A toy rover's roof dish stands on a small bracket that turns with it. The bracket should also give a finger something to push and carry a mock feed arm in front of the dish. Datum: swivel axis at the bracket's underside, x the way the dish faces, y left, z up.

- Swivel: a fixed 3.1 mm sleeve with a screw head 4.2 mm across on top, 1.22 above a steel flange. Between flange and bracket a 7 mm wave washer needs about 0.3 mm.
- The painted roof is at z -0.6 and must not be scratched.
- The dish, 25.5 across, has the middle of its rim at (-6.9, 6.9, 14.5) and leans back 15°. Its steel tab, up to 10 wide, lies flat round y 6.9 and ends at x 2.2.
- Room: within 27 mm of the axis.
- A 67 N pull on dish or arm may bend it, but nothing may crack or come off.
- 20,000 a year.

The swivel fixes the sheet: 1.22 less about 0.3 leaves 0.91 mm. Soft DC01 steel bends under abuse where a brittle part would snap, and it takes a spot weld. One progressive die makes plate, hump and arm from a single blank.

The plate is 7.4 mm wide at the pivot and widens under the dish's tab to give the weld room. Its 3.25 mm hole runs on the sleeve. In front the sheet rises into a hump 4 mm high for the finger. Its foot ends level with the plate, so it stays clear of the paint.

The feed arm, 4.4 mm wide, runs beside the hump across a 1 mm slit. It starts at 45°, which leaves the plate flat up to the tab's end, then rises at 22° and turns up at the tip, rounded 1.8 mm. Pushed at its upper bend, 14.5 mm from the root, the arm takes a set at about 200 × 0.61 / 14.5 = 8 N, which is accepted.

The part in CadQuery (millimetres):

```python
"""Dish bracket. One stamping: the plate on the bush, the hump that a finger turns it by, and the feed arm."""

from math import cos, radians, sin, tan
import cadquery as cq

SHEET_T = 0.91  # left soft: under abuse it bends and doesn't crack
BEND_R = 0.5
PLATE_W = 7.4
HEEL_X, HEEL_ANGLE = -6, 45  # the plate widens under the dish
PIVOT_HOLE = 3.25
HUMP_REAR, HUMP_FRONT, HUMP_H = 5.4, 9.7, 4
HUMP_CORNER_R = 1
FOOT_W, FOOT_H = 2.6, 0.3  # the foot ends level with the plate, clear of the paint
SLIT_W, SLIT_END = 1, 2.2  # between hump and arm
ARM_W = 4.4
ARM_Y = PLATE_W / 2 + SLIT_W + ARM_W / 2
ARM_ROOT, KNEE_L, KNEE_ANGLE = 3.1, 2.2, 45  # the arm starts steeply, which leaves the plate room for the weld
ARM_L, ARM_ANGLE = 12.5, 22
TIP_L, TIP_ANGLE, TIP_R = 4.6, 102, 1.8
NECK_W = 10


def rise(length, angle):
    return length * tan(radians(angle))


def step(point, length, angle):
    """The point that lies so far from another, in a direction measured from +x."""
    return point[0] + length * cos(radians(angle)), point[1] + length * sin(radians(angle))


def bent_strip(middle, y):
    """The side view of a strip that is bent along a middle line."""
    side = cq.Workplane("XZ", origin=(0, y, 0)).moveTo(*middle[0])
    # up the left side of the line, then back along the other
    for line in (middle, middle[::-1]):
        points = [cq.Vector(*p) for p in line]
        ways = [(b - a).normalized() for a, b in zip(points, points[1:])]
        lefts = [cq.Vector(-w.y, w.x) * (SHEET_T / 2) for w in ways]
        start, end = points[0] + lefts[0], points[-1] + lefts[-1]
        side = side.lineTo(start.x, start.y)
        for i in range(1, len(ways)):
            setback = (BEND_R + SHEET_T / 2) * tan(ways[i - 1].getAngle(ways[i]) / 2)
            a = points[i] - ways[i - 1] * setback + lefts[i - 1]
            b = points[i] + ways[i] * setback + lefts[i]
            side = side.lineTo(a.x, a.y).tangentArcPoint((b.x, b.y), relative=False)
        side = side.lineTo(end.x, end.y)
    return side.close()


def hump_line():
    """The middle of the sheet, from the pivot over the hump to its foot."""
    m = SHEET_T / 2
    return [(0, m), (HUMP_REAR + m, m), (HUMP_REAR + m, HUMP_H - m), (HUMP_FRONT - m, HUMP_H - m), (HUMP_FRONT - m, FOOT_H)]


def arm_line():
    """The middle of the sheet, from the slit's end over the knee and up the feed arm to its tip."""
    root = (ARM_ROOT - rise(SHEET_T / 2, KNEE_ANGLE / 2), SHEET_T / 2)
    knee = step(root, KNEE_L, KNEE_ANGLE)
    elbow = step(knee, ARM_L, ARM_ANGLE)
    return [(SLIT_END, SHEET_T / 2), root, knee, elbow, step(elbow, TIP_L, TIP_ANGLE)]


def plate_corners():
    """The edge of the bracket's plate: round the pivot, aslant out to the heel, along the dish's neck and in to the arm."""
    half, outside = PLATE_W / 2, ARM_Y + NECK_W / 2
    x, taper = -rise(half, HEEL_ANGLE / 2), (NECK_W - ARM_W) / 2
    return [(x, -half), (HEEL_X, rise(x - HEEL_X, HEEL_ANGLE) - half), (HEEL_X, outside), (SLIT_END - taper, outside), (SLIT_END, outside - taper)]


half = PLATE_W / 2
foot = (
    cq.Workplane("XY")
    .box(SHEET_T, FOOT_W, 2 * FOOT_H, centered=(True, True, False))
    .translate((HUMP_FRONT - SHEET_T / 2, 0, 0))
)
hump = (
    bent_strip(hump_line(), 0)
    .extrude(half, both=True)
    .edges("|X").edges(">X").fillet(HUMP_CORNER_R)
    .union(foot)
)
arm = (
    bent_strip(arm_line(), ARM_Y)
    .extrude(ARM_W / 2, both=True)
    .faces(">Z").edges("not |Y").fillet(TIP_R)
)
plate = (
    cq.Workplane("XY")
    .polyline([(SLIT_END, -half)] + plate_corners())
    .close()
    .extrude(SHEET_T)
    .edges("|Z").edges("<Y").edges("<X").fillet(half)  # nose
    .edges("|Z").edges("<X or >Y").fillet(HUMP_CORNER_R)  # heel
    .moveTo(SLIT_END, half + SLIT_W / 2)
    .circle(SLIT_W / 2)
    .cutBlind(SHEET_T)
)
bracket = (
    plate.union(hump)
    .union(arm)
    .moveTo(0, 0)
    .circle(PIVOT_HOLE / 2)
    .cutBlind(SHEET_T)
)

result = bracket
```
